A suction nozzle on an underwater vehicle has a round handle for a robot arm, and three equal struts join the handle to the nozzle's tube. Design the strut. The tube is 316 stainless, 63 mm outside. The handle is a ring of 13 mm stainless rod, 105 mm in radius to the rod's centre and concentric with the tube. Take the ring's mid-plane as datum. A plastic collar covers the tube from 52 mm below it to 25 mm above. When the nozzle is parked, a funnel's rim stands 91 mm below it, so the joint on the tube has to lie between collar and rim. The arm pulls the ring along the tube's axis with up to 440 N, perhaps close to a single strut. Sea water; six a year.

The tube is free only from 52 to 91 mm below the ring. A strut at 45° from the ring's underside lands 80 mm below, and its 17 mm long foot fits that gap.

It is sawn from 12 mm 316 rod with a 45° mitre at each end, one flat against the tube's side and the other under the ring. Both are welded to steel of the same kind. Its centre line is (105 - 31.5) / sin 45° = 104 mm long.

If one strut takes the whole pull as a cantilever, it bends with 440 × sin 45° × 104 = 32 N m. In 12 mm rod that is 191 MPa, just under the 205 MPa at which 316 yields, and the ring shares some of it with the others. A 10 mm rod would see 330 MPa and bend.

The part in CadQuery (millimetres):

```python
"""Nozzle strut. z runs up its centre line, from the tube's side at the origin to the ring's underside; x points outward and down."""

from math import radians, sin, tan
import cadquery as cq

NOZZLE_D = 63
HANDLE_R = 105
STRUT_D = 12
STRUT_LEAN = 45
STRUT_L = (HANDLE_R - NOZZLE_D / 2) / sin(radians(STRUT_LEAN))

low_rise = STRUT_D / tan(radians(STRUT_LEAN))
high_rise = STRUT_D * tan(radians(STRUT_LEAN))

# side view of the strut, with its two slanted ends
side = (
    cq.Workplane("XZ")
    .polyline([
        (-STRUT_D, high_rise),
        (STRUT_D, -high_rise),
        (STRUT_D, STRUT_L + low_rise),
        (-STRUT_D, STRUT_L - low_rise),
    ])
    .close()
    .extrude(STRUT_D, both=True)
)

result = (
    cq.Workplane("XY")
    .workplane(offset=-STRUT_D)
    .circle(STRUT_D / 2)
    .extrude(STRUT_L + 2 * STRUT_D)
    .intersect(side)
)
```
